A vision controller rides under the deck of a greenhouse robot and must stay dry in spray and damp air. Design its housing; the lid is a separate flat sheet.

Datum: the housing's lower corner beside the frame, at the near end; x away from the frame, y along the robot, z up.
- A frame beam's face lies at x -3. The deck's underside is at z 85, with a 1.5 mm lid below it on a seal 3 mm high when pressed.
- Four M5 pillars hang the housing from the deck: x 18 and 75, y 35 and 365.
- Controller: 84 x 260 x 36 mm, 0.9 kg, centred on x 55, y 200, with M5 threads in its base at y 90 and 310.
- Two cables come from the side away from the frame, at y 155 and 255, and one from the far end at x 43, all through M16 glands.
- An 8 mm lamp shows at the near end, x 92, z 18.
- 10 a year.

The controller and its pillars set the floor at 111 x 400 mm. I fold it and four walls from one 1.5 mm sheet of 5052-H32 with a 2 mm inner radius. The load is only 0.9 kg, so thicker sheet gains nothing.

The walls stand 80.5 mm high, which leaves 3 mm for the pressed seal under the lid. From 4 mm up they run out to the corners and meet edge to edge with a 0.28 mm gap, narrow enough to weld shut without filler strips. Below that the bends stop 3.5 mm short of each corner and leave a hole up to 2.8 mm wide, which must be filled with welding rod. Welding matters here, because an open corner would let spray in below the seal.

The three gland holes, 16.2 mm, sit 61 mm up. There the gland nuts clear the controller's top by about 10 mm, and the cables bend down onto it. They and the 8.2 mm lamp hole are drilled after folding and welding. The floor's six screw holes are laser-cut. Powder coat finishes it.

CAD program (OpenSCAD, mm):

```openscad
/*
Electronics box.

x and y are the robot's: the brief's datum corner lies at x 200, y -525, z 0 of the solid.
BOX_GLAND_Z and the height in BOX_LAMP count from the ground, 495 below the box.
*/

$fn = 96;
eps = 0.2;

CLEARANCE = 5.5;  // M5
GLAND_HOLE = 16.2;
TAPE_SEATED = 3;
SKIN = 3;
BEND_RELIEF = 0.5;
ROOF_Z = 317;
CELL = 25;
HALF = CELL / 2;
RAIL_Z = ROOF_Z + SKIN + HALF;
LEG = 100;
RISER = 35;
UPPER_Z = RAIL_Z + HALF + LEG + CELL;
BEAM_Z = UPPER_Z + 2 * CELL + RISER;
DECK_T = 6;
DECK_Z = BEAM_Z + CELL + DECK_T;
BOX_X = [200, 311];
BOX_Y = [-525, -125];
BOX_H = 85;
BOX_T = 1.5;
BOX_R = 2;
BOX_SEAM = 0.2;
BOX_PILLARS = [for (x = [218, 275], y = [-490, -160]) [x, y]];
BOX_GLANDS_Y = [-370, -270];
BOX_GLAND_Z = 556;
BOX_LAMP = [292, BOX_Y[0], 513];
LAMP_D = 8;
// a bought box: its place, and its tapped M5 holes from the middle
VISION_UNIT_AT = [255, -325];
VISION_UNIT_SCREWS = [[0, -110], [0, 110]];

BOX_Z = DECK_Z - DECK_T - BOX_H;

inset = BOX_T + BOX_R;
wall_top = BOX_H - BOX_T - TAPE_SEATED;
ears = BOX_R - BOX_SEAM;
flat = [BOX_X[1] - BOX_X[0] - 2 * inset, BOX_Y[1] - BOX_Y[0] - 2 * inset];
middle = [(BOX_X[0] + BOX_X[1]) / 2, (BOX_Y[0] + BOX_Y[1]) / 2, 0];

// The section of a leg that is folded up from an edge of the floor: x outward, y up.
module fold_section() {
    root = 1;  // runs into the floor
    polygon(concat(
        [[-root, 0]],
        [for (a = [-90:3.75:0]) [inset * cos(a), inset + inset * sin(a)]],
        [[inset, wall_top], [BOX_R, wall_top]],
        [for (a = [0:-3.75:-90]) [BOX_R * cos(a), inset + BOX_R * sin(a)]],
        [[-root, BOX_T]]
    ));
}

// A folded leg on the +x side of its edge, with ears above the bend relief.
module folded_wall(length) {
    ear_z = inset + BEND_RELIEF;
    rotate([90, 0, 0]) {
        linear_extrude(height = length, center = true)
            fold_section();
        linear_extrude(height = length + 2 * ears, center = true)
            translate([BOX_R, ear_z])
                square([BOX_T, wall_top - ear_z]);
    }
}

// Its walls meet edge to edge, and the corners are welded shut; the beads are not drawn
module folded_box() {
    translate(middle) {
        translate([-flat[0] / 2, -flat[1] / 2, 0])
            cube([flat[0], flat[1], BOX_T]);
        for (turn = [0, 180])
            rotate([0, 0, turn])
                translate([flat[0] / 2, 0, 0])
                    folded_wall(flat[1]);
        for (turn = [90, 270])
            rotate([0, 0, turn])
                translate([flat[1] / 2, 0, 0])
                    folded_wall(flat[0]);
    }
}

// A hole through one sheet, from its outer face inward.
module bore(at, turn, d) {
    translate(at)
        rotate(turn)
            translate([0, 0, -eps])
                cylinder(d = d, h = BOX_T + 2 * eps);
}

module floor_holes() {
    screws = [for (s = VISION_UNIT_SCREWS) VISION_UNIT_AT + s];
    for (p = concat(BOX_PILLARS, screws))
        bore([p[0], p[1], 0], [0, 0, 0], CLEARANCE);
}

module box_holes() {
    z = BOX_GLAND_Z - BOX_Z;
    for (y = BOX_GLANDS_Y)
        bore([BOX_X[1], y, z], [0, -90, 0], GLAND_HOLE);
    bore([VISION_UNIT_AT[0] - 12, BOX_Y[1], z], [90, 0, 0], GLAND_HOLE);
}

module lamp_hole() {
    bore(BOX_LAMP - [0, 0, BOX_Z], [-90, 0, 0], LAMP_D + 0.2);
}

difference() {
    folded_box();
    floor_holes();
    box_holes();
    lamp_hole();
}
```
